Each of the four legs of a 47 g indoor quadcopter ends in a flat face with a round recess, 7.6 mm across and 1 mm deep. We need something in that recess for the craft to stand and land on.

Take the leg's end face as datum. The belly is 4.7 mm above it and should stay at least 7 mm off the floor. The craft's top is 39.3 mm above it, and the whole craft must stay under 50 mm high.

Landings are at up to 1 m/s, on wood, tile or carpet, and the foot should not mark them. It must stay in when the craft is dragged sideways. We build 100,000 craft a year. That makes 400,000 feet a year, so fitting one should take a second or two.

At 1 m/s a 47 g craft brings 0.5 x 0.047 x 1² = 23.5 mJ, or 5.9 mJ a foot. Stopped within 2 mm, that is a mean force of 2.9 N, and over a 7.5 mm disc (44 mm²) about 67 kPa. That is in the range of a firm closed-cell foam, so I use self-adhesive EVA; the grade is to be tried in landings.

The foot is a plain disc, 7.5 mm across and 5 mm thick, cut on a steel-rule die. One millimetre sits in the recess, whose wall takes the sideways drag so that the adhesive doesn't have to. The other 4 mm stand out, which leaves half the foam in hand after a 2 mm squeeze and holds the belly 8.7 mm off the floor. Both ends are alike apart from the adhesive, and it drops in at any angle.

The part in OpenSCAD (millimetres):

```openscad
// Foot. z = 0 is its end on the floor, and +z is up; the leg's end face is at z = 4.

$fn = 96;

leg_low = [4.7, 4];
foot_d = 7.5;
foot_height = leg_low[1];
foot_sunk = 1; // of the self-adhesive foam, in the end of the leg

cylinder(d = foot_d, h = foot_height + foot_sunk);
```
